This part joins a prosthetic hand to the arm socket and houses the wrist bearing and a circuit board. Heights are from its socket end.

- Socket: 42 mm bore, four radial M3 screws at 4°, 94°, 184° and 274°, height 13.
- The hand's disc turns above, its underside at 19.3. Its spigot runs in a bush 18 mm across and 2.9 long.
- Friction washers, 1 mm thick, clamp the bearing wall from both sides with 1,030 N: 31 mm across above, 26.6 below. Under the lower one lies a steel washer, 26.6 mm across and 1.5 thick, which turns with the hand. Springs, nut and the spigot's end, up to 25 mm across, hang 8.2 mm below the wall.
- A 3 mm pin at radius 18, reaching down to 15.7, must stop at 155° either side of 270°.
- Board: 38 mm across, four M2 screws at radius 16, from 45°. Only the pads round the screws may touch metal. Board and sockets are 6 mm deep and must not protrude.
- Loads: 6 N m tilting, 2 N m turning. Sweat. Light.
- 400 a year.

Nearly every face is round about one axis, so the cup is turned from 7075 bar, then milled and drilled, and anodised against sweat.

A 3 mm web at 15.3 to 18.3 carries the bush in an 18 mm hole. A recess 31.4 mm across and 0.3 deep centres the upper washer. The cup ends at 18.6, which leaves 0.7 mm under the turning disc. Below the web, a 27 mm chamber clears both lower washers and the springs.

The board lies on a ledge at 6.8, so its 6 mm stay inside. Between the screws the ledge is milled 0.8 mm deeper, which leaves four pads.

The stop is an arc groove, 3.5 wide and 3.2 deep, so the pin's tip clears its floor by 0.3 mm. Its end centres lie at 154.2°, and the pin's play makes up the rest to 155°. The wall gives each socket screw 7.3 mm of thread. The holes open into the chamber, 0.2 mm from the turning steel washer, so a screw may reach 7 mm into the cup at most, or it can jam the wrist. Where the groove passes over a screw hole, 0.9 mm of metal remains.

CAD program (CadQuery, mm):

```python
"""Cup."""

import cadquery as cq
from math import atan2, cos, degrees, radians, sin


def polar(radius, angle, about=(0, 0)):
    return (about[0] + radius * cos(radians(angle)), about[1] + radius * sin(radians(angle)))


def heading(start, end):
    return degrees(atan2(end[1] - start[1], end[0] - start[0]))


EDGE = 0.3  # broken edges and lead-ins
M2 = 2
M3 = 3
MOUTH = 0.4  # by this much the mouth of a tapped hole is wider than its thread
CUP_D, CUP_H = 42, 18.6
SOCKET_HOLE_Z, SOCKET_HOLES, SOCKET_HOLE_ANGLE = 13, 4, 4
CUP_BORE, LEDGE_Z, CHAMBER_D = 38.5, 6.8, 27
WEB_Z, WEB_T, WEB_HOLE = 15.3, 3, 18
RELIEF_W, RELIEF_DEPTH, RELIEF_ANGLE = 6, 0.8, 51  # in the ledge, between the board's screws
UPPER_FRICTION = (31, 25)
RECESS_D = UPPER_FRICTION[0] + 0.4
STOP_R = 18
STOP_PIN = 3
STOP_GROOVE_W, STOP_GROOVE_DEPTH, WRIST_SWING = 3.5, 3.2, 155
STOP_GROOVE_SWING = WRIST_SWING - degrees((STOP_GROOVE_W - STOP_PIN) / 2 / STOP_R)
BOARD_SCREW_R, BOARD_SCREWS, BOARD_SCREW_ANGLE, BOARD_SCREW_DEPTH = 16, 4, 45, 4.6


def chamfered(corners):
    """An outline of corners (r, z) or (r, z, chamfer), with the chamfers cut."""
    points = []
    for k, (r, z, *size) in enumerate(corners):
        neighbours = (corners[k - 1], corners[(k + 1) % len(corners)])
        points += [polar(size[0], heading((r, z), other), (r, z)) for other in neighbours] if size else [(r, z)]
    return points


CUP_SECTION = [(CUP_BORE / 2, 0, EDGE), (CUP_D / 2, 0, EDGE), (CUP_D / 2, CUP_H, EDGE), (RECESS_D / 2, CUP_H), (RECESS_D / 2, WEB_Z + WEB_T), (WEB_HOLE / 2, WEB_Z + WEB_T, EDGE),
               (WEB_HOLE / 2, WEB_Z, EDGE), (CHAMBER_D / 2, WEB_Z), (CHAMBER_D / 2, LEDGE_Z, EDGE), (CUP_BORE / 2, LEDGE_Z)]
BOARD_SCREW_SPOTS = [polar(BOARD_SCREW_R, BOARD_SCREW_ANGLE + n * 360 / BOARD_SCREWS) for n in range(BOARD_SCREWS)]
SOCKET_ANGLES = [SOCKET_HOLE_ANGLE + n * 360 / SOCKET_HOLES for n in range(SOCKET_HOLES)]
RELIEF_STARTS = [BOARD_SCREW_ANGLE + (n - 0.5) * 360 / BOARD_SCREWS - RELIEF_ANGLE / 2 for n in range(BOARD_SCREWS)]


def arc_slot(z, radius, start, swing, width):
    """The outline, at height z, of a round-ended slot along an arc about the axis."""
    end, middle = start + swing, start + swing / 2
    inner, outer = radius - width / 2, radius + width / 2
    return (
        cq.Workplane("XY", origin=(0, 0, z))
        .moveTo(*polar(outer, start))
        .threePointArc(polar(outer, middle), polar(outer, end))
        .threePointArc(polar(width / 2, end + 90, polar(radius, end)), polar(inner, end))
        .threePointArc(polar(inner, middle), polar(inner, start))
        .threePointArc(polar(width / 2, start - 90, polar(radius, start)), polar(outer, start))
        .close()
    )


cup = cq.Workplane("XZ").polyline(chamfered(CUP_SECTION)).close().revolve(360, (0, 0, 0), (0, 1, 0))

# The groove that ends the wrist's swing
cup = cup.cut(
    arc_slot(CUP_H, STOP_R, -90 - STOP_GROOVE_SWING, 2 * STOP_GROOVE_SWING, STOP_GROOVE_W).extrude(-STOP_GROOVE_DEPTH)
)

for angle in SOCKET_ANGLES:  # M3, for the screws of the arm's socket
    spot = cq.Plane(origin=(*polar(CUP_D / 2, angle), SOCKET_HOLE_Z), xDir=(0, 0, 1), normal=(*polar(1, angle), 0))
    cup = cup.copyWorkplane(cq.Workplane(spot)).cskHole(M3, M3 + MOUTH, 90, depth=(CUP_D - CHAMBER_D) / 2 + 1)

for start in RELIEF_STARTS:  # the board lies on its four earthed pads only, and its tracks run clear of the metal
    cup = cup.cut(arc_slot(LEDGE_Z, BOARD_SCREW_R, start, RELIEF_ANGLE, RELIEF_W).extrude(RELIEF_DEPTH))

# the board's screws
cup = cup.cut(
    cq.Workplane("XY", origin=(0, 0, LEDGE_Z)).pushPoints(BOARD_SCREW_SPOTS).circle(M2 / 2).extrude(BOARD_SCREW_DEPTH)
)

result = cup
```
